Please draw the block that links a piston-driven slider to the platform beside it. Two are fitted per cylinder, 1,000 a year. Datum: barrel centre, y across, z up. The slider's side is at y -18, from z 41 to 61, with a seat 1 mm deep and 16.1 mm wide, and a 6.6 mm through hole at z 54. The platform's jaw runs from y -20 to -58 and is notched 16 mm wide, open at the top, with its floor at z 45.3. A steel strip crosses the notch between y -30.3 and -22.7, its top at z 49. The block must pass push and pull along the barrel with next to no play, yet let the platform float in y and z. In a jam one block may take the full 1,414 N. Nothing may stand out past the platform's face at y -58.

The block is a short key, bolted to the slider and loose in the platform. It is milled from 6061-T6 bar and anodised.

Its width does the work: 15.94 mm in the 16 mm notch leaves 0.06 mm of play. It is 15 mm high and starts at z 46.3, so it floats 1 mm above the notch's floor. A relief on the slider's side, up to z 49.6, clears the steel strip.

The back enters the slider's seat by 1 mm. A jam on one block puts 1,414 N / 11.4 mm² = 124 MPa on that shoulder, before bolt friction helps. With the push 19 mm out from the slider, the relieved section bends at about 56 MPa.

An M6 bolt passes right through. Its head sinks into an 11 mm counterbore, 8 mm deep, and the front ends at y -54.5, inside the platform's face.

The part in build123d (millimetres):

```python
"""Coupling block."""

from math import radians, tan
from build123d import *

SMALL_EDGE = 0.3
DRILL_POINT = 118
CLEAR = {5: 5.5, 6: 6.6, 8: 9}
SLIDER_W = 36
BLOCK_W = 16
BLOCK_Z = 46.3
BLOCK_H = 15
BLOCK_FRONT = -54.5
BLOCK_PLAY, BLOCK_SEAT = 0.06, 1
BLOCK_RELIEF_Y, BLOCK_RELIEF_Z = -33, 49.6  # clears the pressure strip
BOLT = 6
BOLT_Z = 54
BOLT_HEAD_D = 11
BOLT_HEAD_DEPTH = 8
FROM_BASE = (Align.CENTER, Align.CENTER, Align.MIN)
Y = Vector(0, 1, 0)


def along(at, way):
    """The place whose z axis points along way."""
    return Location(Plane(at, z_dir=way))


def hole(at, way, d, depth, point=True, mouth=0):
    """Cuts a hole from at along way, with the drill's point or a flat floor, and a countersink of diameter mouth."""
    with Locations(along(at, way)):
        Cylinder(d / 2, depth, align=FROM_BASE, mode=Mode.SUBTRACT)
        if mouth:
            Cone(mouth / 2, d / 2, (mouth - d) / 2, align=FROM_BASE, mode=Mode.SUBTRACT)
        if point:
            with Locations((0, 0, depth)):
                Cone(d / 2, 0, d / 2 / tan(radians(DRILL_POINT / 2)), align=FROM_BASE, mode=Mode.SUBTRACT)


back = BLOCK_SEAT - SLIDER_W / 2
with BuildPart() as block:
    with BuildSketch(Plane.XZ.offset(-back)), Locations((0, BLOCK_Z + BLOCK_H / 2)):
        Rectangle(BLOCK_W - BLOCK_PLAY, BLOCK_H)
    extrude(amount=back - BLOCK_FRONT)
    chamfer(block.edges().group_by(Axis.Y)[0], SMALL_EDGE)
    with Locations((0, BLOCK_RELIEF_Y, BLOCK_RELIEF_Z)):
        Box(BLOCK_W, back - BLOCK_RELIEF_Y, BLOCK_H, align=(Align.CENTER, Align.MIN, Align.MAX), mode=Mode.SUBTRACT)
    hole((0, BLOCK_FRONT, BOLT_Z), Y, BOLT_HEAD_D, BOLT_HEAD_DEPTH, point=False)
    hole((0, BLOCK_FRONT, BOLT_Z), Y, CLEAR[BOLT], back - BLOCK_FRONT)

result = block.part
```
